A thumb lever at the wrist of a toy hand has to pull a crank bar near the thumb's root. This part links the two. Origin: the lever's rivet.

- Rivet: 6 mm barrel, free to turn. The space along it is 4.4 mm, and the link must be able to sway about 3° sideways.
- Crank bar: 195 mm ahead. It has a neck 4.5 mm along the link by 3 mm high, between flanks 5.3 mm apart.
- In use the neck turns up to 31° either way from that position. For fitting, the link can be swung square to it.
- The bar crosses the link 24° out of square; seen from the side, it runs forward and about 25° downward.
- Pull: 13 N in use, 43 N in abuse. It must go on without tools and not fall off in use.
- One per hand, 20,000 a year.

The link only pulls, and it lies flat in a narrow space, so it is a strip of 3 mm plywood, 9 mm high, laser-cut. In the 4.4 mm space it has 0.7 mm on each side, which allows the sway. The rivet hole is 6.3 mm in a rounded end of 6.5 mm radius.

The far end is an open hook. Its mouth is 3.4 mm wide, so the neck enters only by its 3 mm side, with the rod swung square. In use the neck always shows more than 3.4 mm to the mouth, so it can't escape.

The eye is 7.5 x 5.8 mm. The neck's diagonal is 5.4 mm, so it can turn inside. The extra length, slanted 27°, makes room for the askew bar.

The mouth opens upward, so the wood below the eye carries the load. The hook's round end is dropped 1.4 mm to leave 5.6 mm there. At 43 N, pulling and bending together would give about 19 MPa in a straight strip, but the tight curve of the hook raises this to about 28 MPa at the edge of the eye. Birch plywood breaks at about 40 MPa in tension along its face grain, so the wood below the eye holds with that grain along the strip.

But the hook curves away from the grain. Halfway round to its front it is 4.7 mm deep, and 43 N gives about 25 MPa at 45° to the grain. There plywood breaks at about 20 MPa, twice its shear strength of about 10 MPa. So the hook as drawn holds the 13 N of use, at about 8 MPa, but can crack at 43 N. Its round end must grow to 9 mm radius, dropped 2.9 mm: the top stays where it is, and the 25 MPa falls to about 15 MPa.

CAD program (build123d, mm):

```python
"""Rod. Its hook goes over the neck of the crank bar only with the rod swung square to its line in use."""

from build123d import *

THICK = 3
RUN = 0.3  # pin or rivet in a cut hole
KNUCKLE_PIN, THUMB_PIN = (3.5, 5, 10.3, 22), (4, 6, 13.2, 26)  # diameter, collars, length over the collars, whole length
RIVET_BARREL = 6
HUB = 6.5  # radius of wood round a rivet
ROD_LENGTH, ROD_HIGH, ROD_TAIL = 195, 9, 3.5
ROD_HOOK, ROD_MOUTH = (7.5, -1.4), 3.4  # radius and drop of the hook
ROD_EYE = (7.5, 5.8, -27)  # length, width and slant: it sits askew on the crank bar
RIVET_HOLE, PIN_HOLE, THUMB_HOLE = ((across + RUN) / 2 for across in (RIVET_BARREL, KNUCKLE_PIN[0], THUMB_PIN[0]))


def hole(x, y, radius):
    with Locations((x, y)):
        Circle(radius, mode=Mode.SUBTRACT)


def bar(a, b, radius, mode=Mode.ADD):
    """Adds a round-ended bar between two points to the open sketch."""
    SlotCenterPoint(((a[0] + b[0]) / 2, (a[1] + b[1]) / 2), a, 2 * radius, mode=mode)


radius, drop = ROD_HOOK
with BuildPart() as part:
    with BuildSketch():
        Rectangle(ROD_LENGTH, ROD_HIGH, align=(Align.MIN, Align.CENTER))
        bar((0, 0), (-ROD_TAIL, 0), HUB)
        with Locations((ROD_LENGTH, drop)):
            Circle(radius)
        with Locations((ROD_LENGTH, 0)):
            SlotOverall(*ROD_EYE, mode=Mode.SUBTRACT)
            Rectangle(ROD_MOUTH, radius, align=(Align.CENTER, Align.MIN), mode=Mode.SUBTRACT)
        hole(0, 0, RIVET_HOLE)
    extrude(amount=THICK)

result = part.part
```
